- Purpose: take the pull on a motor's two cables, so that it reaches neither the plastic cover nor the wires inside.
- Datum (mm): x backward from the motor plate's front face; y outward and z up from the motor's axis.
- Motor plate: a flat pad at y 29.5, 16 wide in z and 8 long in x, with two M3 threads at x 4, z ±4.
- The motor's flank lies at y 28.2, behind the pad.
- Cables: two of 5 mm diameter, 6 apart in z. They leave a rubber grommet at x 33.5, run forward and then turn outward. One cable tie must hold both before the turn.
- Load: allow for a 30 N tug outward.
- Room: x 0 to 33.5; a slot in the cover leaves 16.9 in z.
- Dry, dusty halls at 5 to 40 °C; 5,000 needed a year.

A flat strip is enough here: the pad already holds it 1.3 mm off the motor, and a tie can pass through that gap. So the anchor is blanked from 2 mm galvanised sheet with no bend, and tumbled to take the burrs off the edges near the cables. In dry halls the zinc needs no further coating.

The strip is 33 mm long and 16 mm wide. At x 27 two notches, 5 mm long and 2.5 mm deep, leave an 11 mm neck. That is the width of the two cables side by side, so the tie wraps them squarely and cannot slide along.

The tug bends the strip most at its two 3.4 mm screw holes, 23 mm from the tie, where 9.2 mm of width is left: 30 × 23 / (9.2 × 2² / 6) = about 113 MPa. In 1 mm sheet it would be 450 MPa and the strip would stay bent. The webs round the holes are at least 2.1 mm, more than the thickness, so they punch cleanly.

The model, in FreeCAD:

```python
"""Cable anchor, drawn flat.

x = 0 is the motor plate's front face, but x runs forward here, so the brief's x 27 is -27.
y runs across the strip from the motor's axis; z runs outward from the pad (the brief's y 29.5).
"""

import FreeCAD as App
import Part
from FreeCAD import Vector

CLEAR = {3: 3.4, 4: 4.5, 5: 5.5, 6: 6.6}  # ISO 273 clearance holes


def mirrored(half):
    return half + [(-u, v) for u, v in reversed(half)]


PLATE_T = 8
GROMMET_X = (-85, -33.5)
ANCHOR_W = 16
ANCHOR_T = 2
ANCHOR_NECK = 11
ANCHOR_R = 1
TIE_X = -27
TIE_W = 5
ANCHOR_HOLES = [(-PLATE_T / 2, z) for z in (-4, 4)]
ANCHOR_OUTLINE = [(x, z) for z, x in mirrored([
    (ANCHOR_W / 2, -0.2), (ANCHOR_W / 2, TIE_X + TIE_W / 2), (ANCHOR_NECK / 2, TIE_X + TIE_W / 2),
    (ANCHOR_NECK / 2, TIE_X - TIE_W / 2), (ANCHOR_W / 2, TIE_X - TIE_W / 2), (ANCHOR_W / 2, GROMMET_X[1] + 0.3)])]


def stamping(corners, radius, thickness, holes):
    points = [Vector(x, y, 0) for x, y in corners]
    sheet = Part.Face(Part.makePolygon(points + points[:1])).extrude(Vector(0, 0, thickness))
    upright = [e for e in sheet.Edges if e.BoundBox.ZLength > thickness / 2]
    sheet = sheet.makeFillet(radius, upright)
    for d, (x, y) in holes:
        sheet = sheet.cut(Part.makeCylinder(d / 2, thickness + 2, Vector(x, y, -1)))
    return sheet


result = stamping(ANCHOR_OUTLINE, ANCHOR_R, ANCHOR_T, [(CLEAR[3], at) for at in ANCHOR_HOLES])
Part.show(result)
```
